Where a 2.8 mm cable leaves a microscope scanner, this fitting must hold it against pulling, so that no strain reaches the soldered joints inside. It sits in a recess of 9 × 15 mm with R2.2 corners, 1 mm deep, centred on a Ø4 cable hole, and is held by two M1.6 screws, one 2.2 mm to the right of the hole's centre, seen from outside, and 5.3 mm above it, the other diagonally opposite. The cable is gripped through a soft sleeve of 3 mm bore, 4 mm outside and 12 mm long, the fitting may stand out up to 15 mm, and 300 are used a year.

The cable goes in last and must then be gripped evenly all round, which suits a crimped tube.

The barrel is Ø5 with a Ø4 bore for the soft sleeve, 12 mm long like the sleeve. Its 0.5 mm wall is thin enough to squeeze. Beyond the first 5 mm it is crimped until the bore is 3.6 mm. The sleeve's wall then shrinks from 0.5 to 0.4 mm on the cable, a fifth, which grips without cutting.

The flange, 8.6 × 14.6 × 1.5 mm, drops into the recess with 0.2 mm all round, so the recess keeps it from turning. A Ø7 collar stiffens the barrel's root and leaves room for the screw heads.

Stainless 304 is ductile enough to crimp. The barrel is turned first; the flange is then milled and drilled while held by it.

The model, in build123d:

```python
"""Cable outlet, drawn as crimped; it is turned with end = (BARREL_D, CABLE_HOLE).

z = 0 is the recess's floor, on the cable hole's axis; z points out along the cable, and y down.
"""

from build123d import *

CABLE_HOLE = 4
OUTLET_W = 8.6
OUTLET_H = 14.6
OUTLET_R = 2
OUTLET_T = 1.5
COLLAR_D, COLLAR_L, BARREL_D, BARREL_L = 7, 2.7, 5, 12
CRIMP_FROM, CRIMP_D, CRIMP_BORE = 5, 4.7, 3.6  # squeezes the bush's wall by a fifth on the cable
OUTLET_SCREWS = [(-2.2, 5.3), (2.2, -5.3)]  # x and height from the cable's centre; y points down
UP = (Align.CENTER, Align.CENTER, Align.MIN)


def turned(profile):
    """A solid of revolution about z, from (r, z) corners."""
    with BuildPart() as part:
        with BuildSketch(Plane.XZ):
            Polygon(*dict.fromkeys(profile), align=None)
        revolve(axis=Axis.Z)
    return part.part


def crimped(start, before, after):
    """A tube on the cable, which the crimp closes from one pair of diameters (outside, bore) to another."""
    outside, bore = [[(a / 2, start), (a / 2, CRIMP_FROM - 1), (b / 2, CRIMP_FROM), (b / 2, BARREL_L)]
                     for a, b in zip(before, after)]
    return turned(outside + bore[::-1])


end = (CRIMP_D, CRIMP_BORE)

with BuildPart() as part:
    with BuildSketch():
        RectangleRounded(OUTLET_W, OUTLET_H, OUTLET_R)
    extrude(amount=OUTLET_T)
    Cylinder(COLLAR_D / 2, COLLAR_L, align=UP)
    Hole(CABLE_HOLE / 2)
    add(crimped(0, (BARREL_D, CABLE_HOLE), end))
    with Locations(*[(x, -z) for x, z in OUTLET_SCREWS]):
        Hole(1.8 / 2)

result = part.part
```
